Scrubbing rollers on a pool robot wear out, and the attendant's workshop must be able to renew the scrubbing surface without glue. This part covers one half of a roller.
- Core: a smooth tube, 50 mm outside. This half is 213.5 mm long, from the roller's middle to an end flange 60 mm across. The flange belongs to a cap that is pressed into the tube once this part is on.
- Roller axis 39 mm above the floor; the tips should just touch it.
- About 84 rpm, either way round. The half must move dirt along the roller toward its middle when that roller leads, as a right-hand screw.
- Contact force is only about 6 N for the whole roller, so the surface must yield to joints between tiles and must not mark them.
- Chlorinated water up to 35 °C.
- 6,000 a year.

With so little force, a stiff brush would ride on a few tips. I use soft TPE fins, each cut into three fingers that bend one by one into the joints. As moulded they reach a radius of 38.8 mm; the stretch on the core carries them out to about 39.4 mm, so they touch the floor with 0.4 mm to bend. The middle finger thins from about 1.8 mm at the root to 1.4 mm at the tip; the outer two are up to 0.3 mm thicker.

A true helix would be hard to take out of an injection mould. So the fins are flat and stand in four quarters of 13, each parallel to one direction in which a slide can leave; the outer fingers lean 29° from it, and all three widen toward the tip, so they must give way as it leaves: the middle one by 1.5 mm a side, the outermost corners by nearly 7 mm. That takes a soft grade, and is the weak spot in moulding. Each fin is tilted by 18° and climbs about 16 mm over its quarter. That is the pitch between fins, so it ends where the next quarter's fin begins, and together they sweep like a screw.

The tube under them is 55 mm outside and 48.75 mm inside, 2.5% smaller than the core. It is stretched on and grips by itself. As moulded, its length leaves 0.1 mm; the stretch round the core shortens it by up to 2.5 mm more, a gap that does no harm.

CAD program (build123d, mm):

```python
"""Right brush sleeve."""

import math
from build123d import *

ROLLER_R = 39
CORE_D = 50
CORE_END = 213.5
SLEEVE_D, SLEEVE_STRETCH, FIN_PITCH, FIN_HELIX, FINS = 55, 0.025, 16, 18, 13


def slope(degrees):
    return math.tan(math.radians(degrees))


def polar(r, degrees):
    return r * math.cos(math.radians(degrees)), r * math.sin(math.radians(degrees))


def bends(corners):
    """For each corner: its point, the ways into and out of it, and its radius if it has one."""
    spots = [Vector(c[0], c[1]) for c in corners]
    return [(at, (at - spots[k - 1]).normalized(), (spots[(k + 1) % len(spots)] - at).normalized(), corners[k][2:]) for k, at in enumerate(spots)]


def moved(corners, inset):
    """Corners (u, v) or (u, v, radius) of a closed outline, moved inward by inset."""
    hand = math.copysign(1, sum(at.cross(following).Z for (at, *_), (following, *_) in zip(bends(corners), bends(corners[1:] + corners[:1]))))
    result = []
    for at, before, after, radius in bends(corners):
        at += Vector(0, 0, hand).cross(before + after) * (inset / (1 + before.dot(after)))
        convex = math.copysign(1, before.cross(after).Z * hand)
        result.append((at.X, at.Y, *(max(r - convex * inset, 0.3) for r in radius)))
    return result


def outline(corners, inset=0.0):
    """A closed wire of lines and arcs through the corners, moved inward by inset."""
    turns = []
    for (u, v, *radius), (_, before, after, _) in zip(moved(corners, inset), bends(corners)):
        at, half = Vector(u, v), math.acos(min(before.dot(after), 1)) / 2
        arcs = [[at - before * (r * math.tan(half)), at + (after - before).normalized() * (r / math.cos(half) - r), at + after * (r * math.tan(half))]
                for r in radius]
        turns += arcs or [[at]]
    edges = []
    for turn, following in zip(turns, turns[1:] + turns[:1]):
        edges += [Edge.make_three_point_arc(*turn)] if len(turn) == 3 else []
        edges += [Edge.make_line(turn[-1], following[0])] if (turn[-1] - following[0]).length > 1e-6 else []
    return Wire(edges)


def stack(corners, levels, plane=Plane.XY):
    """A solid through one outline at several (height, inset) levels."""
    return Solid.make_loft([plane * Pos(0, 0, z) * outline(corners, inset) for z, inset in levels], ruled=True)


def prism(corners, start, end, draft=0.0, inset=0.0, plane=Plane.XY):
    """An outline drawn from start to end; a positive draft narrows it toward the end."""
    if draft:
        return stack(corners, [(start, inset), (end, inset + abs(end - start) * slope(draft))], plane)
    return Solid.extrude(Face(plane * Pos(0, 0, start) * outline(corners, inset)), plane.z_dir * (end - start))


def rod(d, start, end, at=(0, 0), draft=0.0, plane=Plane.XY):
    """A round of diameter d at start; a positive draft narrows it toward the end."""
    base = Plane(plane.from_local_coords((*at, start)), plane.x_dir, plane.z_dir * math.copysign(1, end - start))
    length = abs(end - start)
    return Solid.make_cone(d / 2, d / 2 - length * slope(draft), length, base) if draft else Solid.make_cylinder(d / 2, length, base)


AFT = Plane.XZ  # corners are (x, z), heights are -y
hand = 1

length = CORE_END - 0.1
with BuildPart() as sleeve:
    finger = [[polar(r, a + side * span) for r, side, span in ((24, -1, 13), (ROLLER_R - 0.2, -1, 11), (ROLLER_R - 0.2, 1, 11), (24, 1, 13))]
              for a in (-29, 0, 29)]
    leaf = prism([(15, -1.15), (45, -0.6), (45, 0.6), (15, 1.15)], -45, 45, plane=AFT)
    widen = 1 / math.cos(math.radians(FIN_HELIX))
    fingers = [(leaf & prism([(u, v * widen) for u, v in corners], -5, 5)).rotate(Axis.X, hand * FIN_HELIX) for corners in finger]
    places = [(quarter, length / 2 + FIN_PITCH * (k - (FINS - 1) / 2)) for quarter in range(4) for k in range(FINS)]
    add([rod(SLEEVE_D, 0, length), *(Rot(0, 0, 90 * quarter) * Pos(0, 0, z) * one for quarter, z in places for one in fingers)])
    add(rod(CORE_D * (1 - SLEEVE_STRETCH), 0, length), mode=Mode.SUBTRACT)

result = sleeve.part
```
